A 1.6 kg camera quadcopter needs the upper half of its body; arms, circuit boards, fan and gimbal hang from it. Datum: centreline on the plane where it meets the hull, x forward, in mm.

- Arms enter at (75, ±70), heading 55° from the nose, and (−98, ±68), heading 110°. Each brings up to 1.2 N m.
- 2.2 mm tapping screws for arms and hull: (50, ±61), (74, ±44), (−77, ±53), (−104, ±43), seats 3 up.
- Flight board: 76 × 40 screw pattern about x −50, seat 17 up.
- Gimbal: screws at x 41 and 67, y ±20, seats 9 up.
- Upright fan, 25 × 25 × 10, rear face at x 22, from 3.5 to 28.5 up. A flat 25 × 25 × 5 antenna goes above it.
- 7 mm beacon at x 63.
- Cooling air enters at the nose and leaves at the tail.
- Outdoor use; 10,000 a year.

Sixteen screw seats at three heights, four arm sockets and an air path in one light piece call for injection moulding. PC-ABS is tough, and 1.5 mm walls keep it light. Sunlight makes plain PC-ABS brittle, so the shell needs a UV-stabilised grade.

The shell opens downward, so the cavity and all the bosses draw in one direction. The bosses have 1.8 mm pilot holes for the tapping screws. The upper halves of the four shoulders round the arms are part of the shell, which carries the arms' moment straight into the body.

The back is only 26 mm above the joint, too low for the fan. A round turret therefore rises to 38 mm over fan and antenna, and two slim ribs, one at each side, hold the fan upright. Eleven slots in the nose and nine in the tail let the air through. They face fore and aft, so two slides form them.

CAD program (CadQuery, mm):

```python
"""Top shell. Its joint with the hull, from which the brief measures heights, lies at z = 358."""

import math
import cadquery as cq

SPLIT_Z = 358  # between hull and top shell
SHELL = 1.5
NOSE_X = 81
TAIL_X = -128
HALF_W = 43
BACK_Z = 384
TURRET_X, TURRET_D, TURRET_Z = 25, 58, 396
ROTOR_Y = 181
ARMS = {"front": dict(x=152, heading=55, length=135, root_z=366),
        "rear": dict(x=-139, heading=110, length=120, root_z=368)}
EAR_X, EAR_Y, EAR_T = -22, 14.8, 3  # the arm's two screws, inside the shoulder
GIMBAL_MOTOR_H = 9
PAN_Z = 353
DAMPERS = [(x, y) for x in (41, 67) for y in (-20, 20)]
DAMPER_LIP = 3.5
AIR_BOARD_X, AIR_BOARD_PITCH = -50, (76, 40)
FLIGHT_BOARD_Z = 375


def slope(degrees):
    return math.tan(math.radians(degrees))


def pegs(points, d, length, draft=0):
    """Round bosses or holes rising from points; with draft they narrow upward."""
    return cq.Workplane().newObject(
        [cq.Solid.makeCone(d / 2, d / 2 - length * slope(draft), length, cq.Vector(*p)) if draft
         else cq.Solid.makeCylinder(d / 2, length, cq.Vector(*p)) for p in points])


def slots(x, depth, w, h, spots, r):
    """Rectangles at (y, z) spots with rounded corners, drawn out along x."""
    return cq.Workplane("YZ", origin=(x, 0, 0)).pushPoints(spots).rect(w, h).extrude(depth).edges("|X").fillet(r)


def mirrored(facets):
    """The facets, and those that lean to a side again on the other side."""
    return facets + [((x, -y, z), (i, -j, k)) for (x, y, z), (i, j, k) in facets if j]


def faceted(facets, r, wall=0):
    """The body behind facets (a point, the outward normal), all edges rounded to r. With wall: the room inside it."""
    kernel = cq.Workplane().box(1000, 1000, 1000)
    for point, normal in facets:
        origin = cq.Vector(*point) - cq.Vector(*normal).normalized() * r
        outside = cq.Workplane(cq.Plane(origin, normal=normal)).box(4000, 4000, 4000, centered=(True, True, False))
        kernel = kernel.cut(outside)
    return kernel.union(kernel.shell(r - wall))


def section(x, half, z0, z1, mid, n=2.6):
    """A full oval across X at x, widest at the height mid, from which both halves lean in with draft."""
    edges = []
    for high in (z1 - mid, z0 - mid):
        lean = slope(2) * abs(high)
        turns = [k * math.pi / 100 for k in range(101)]
        rise = [abs(math.sin(t)) ** (2 / n) if 0 < k < 100 else 0 for k, t in enumerate(turns)]
        fine = [cq.Vector(x, (half - lean * r) * math.copysign(abs(math.cos(t)) ** (2 / n), math.cos(t)), mid + high * r)
                for t, r in zip(turns, rise)]
        run = [0]
        for a, b in zip(fine, fine[1:]):
            run.append(run[-1] + (b - a).Length)
        points = [fine[0]]
        for k in range(1, 10):
            s = run[-1] * k / 10
            i = max(j for j, length in enumerate(run) if length <= s)
            points.append(fine[i] + (fine[i + 1] - fine[i]) * ((s - run[i]) / (run[i + 1] - run[i])))
        points.append(fine[-1])
        ways = [cq.Vector(0, -lean, way * high).normalized() * (run[-1] / 10) for way in (1, -1)]
        edges.append(cq.Edge.makeSpline(points, tangents=ways, parameters=list(range(11)), scale=False))
    return cq.Wire.assembleEdges(edges)


ROTORS = [("front", -1), ("front", 1), ("rear", 1), ("rear", -1)]


def arm_place(station, s):
    """An arm's own frame: x runs outward from its seam, z is the shell's."""
    arm = ARMS[station]
    return cq.Location((arm["x"], s * ROTOR_Y, 0), (0, 0, 1), s * arm["heading"]) * cq.Location((-arm["length"], 0, 0))


def shoulder(station, s, wall):
    z = ARMS[station]["root_z"]
    rows = [(-52, 25, z - 24, z + 8), (-34, 22.5, z - 22, z + 10.5), (-17, 18.5, z - 19.5, z + 12.5), (0, 12, z - 15.5, z + 15.5)]
    ends = {-52: wall, 0: wall / 15}
    ovals = [section(x + ends.get(x, 0), half - wall, low + wall, high - wall, SPLIT_Z) for x, half, low, high in rows]
    return cq.Solid.makeLoft(ovals).moved(arm_place(station, s))


def top_body(wall):
    tilt = slope(8)
    facets = mirrored([
        # the plan at the split, leaning inward above it
        ((0, HALF_W, SPLIT_Z), (0, 1, tilt)),
        ((NOSE_X, 0, SPLIT_Z), (1, 0, slope(10))),
        ((TAIL_X, 0, SPLIT_Z), (-1, 0, tilt)),
        ((45, HALF_W, SPLIT_Z), (0.12, 1, tilt)),
        ((0, 0, SPLIT_Z - 30), (0, 0, -1)),
        # the back
        ((0, 0, BACK_Z), (0, 0, 1)),
        ((45, 0, BACK_Z), (0.2, 0, 1)),
        ((-95, 0, BACK_Z), (-0.25, 0, 1)),
        ((0, 28, BACK_Z), (0, 0.6, 1)),
    ])
    turret = (
        pegs([(TURRET_X, 0, SPLIT_Z + 8)], TURRET_D + 2 - 2 * wall, TURRET_Z - SPLIT_Z - 8 - wall, 2)
        .faces(">Z").edges().fillet(3 - wall)
    )
    shoulders = cq.Workplane().newObject([shoulder(station, s, wall) for station, s in ROTORS])
    above = cq.Workplane(origin=(0, 0, SPLIT_Z + 0.05 - wall)).box(600, 600, 100, centered=(True, True, False))
    return faceted(facets, 11, wall).union(turret).union(shoulders).intersect(above)


AIR_BOARD_SCREWS = [(AIR_BOARD_X + a * AIR_BOARD_PITCH[0] / 2, b * AIR_BOARD_PITCH[1] / 2) for a in (-1, 1) for b in (-1, 1)]
AIR_FAN_X, AIR_FAN_Z = 22, 370
BEACON_X = 63
SHELL_PIPS = [(-8, s * 30, BACK_Z - 3) for s in (-1, 1)]
GIMBAL_PLATE_T = 1.5

ears = [(arm_place(station, s) * cq.Location((EAR_X, y, 0))).toTuple()[0] for station, s in ROTORS for y in (-EAR_Y, EAR_Y)]
bosses = [(x, y, SPLIT_Z + EAR_T) for x, y, _ in ears] + \
         [(x, y, FLIGHT_BOARD_Z) for x, y in AIR_BOARD_SCREWS] + \
         [(x, y, PAN_Z + GIMBAL_MOTOR_H + GIMBAL_PLATE_T + DAMPER_LIP) for x, y in DAMPERS]

body = top_body(0)

# ribs hold the fan
rib_h = TURRET_Z - AIR_FAN_Z
rib_draft = 2 * rib_h * slope(0.6)
ribs = (
    cq.Workplane(origin=(AIR_FAN_X + 5, 0, TURRET_Z))
    .pushPoints([(0, -13.3), (0, 13.3)])
    .rect(10 + rib_draft, 1 + rib_draft)
    .extrude(-rib_h, taper=0.6)
)
room = top_body(SHELL).cut(pegs(bosses, 4.4, 30, -0.6)).cut(ribs)

# Eleven slots, whose bars stand back in a rounded frame.
nose_z = SPLIT_Z + 6.4
nose_frame = slots(NOSE_X - 9, 10, 58, 10.6, [(0, nose_z)], 3).cut(body.translate((-0.4, 0, 0)))
nose_slots = slots(NOSE_X - 9, 10, 3.2, 9, [(5 * k, nose_z) for k in range(-4, 5)], 1.2)
nose_end_slots = slots(NOSE_X - 9, 10, 3.2, 7.6, [(5 * k, nose_z) for k in (-5, 5)], 1.2)

# The fan's air leaves here.
tail_slots = slots(TAIL_X + 9, -10, 3.4, 8, [(5.4 * k, SPLIT_Z + 6.2) for k in range(-4, 5)], 1.2)

result = (
    body.union(pegs(SHELL_PIPS, 5.6, 3, 20))
    .cut(room)
    .cut(pegs(bosses, 1.8, 7.4, 0.6))
    .cut(nose_frame)
    .cut(nose_slots)
    .cut(nose_end_slots)
    .cut(tail_slots)
    .cut(pegs([(BEACON_X, 0, 374)], 7, 12))
)
```
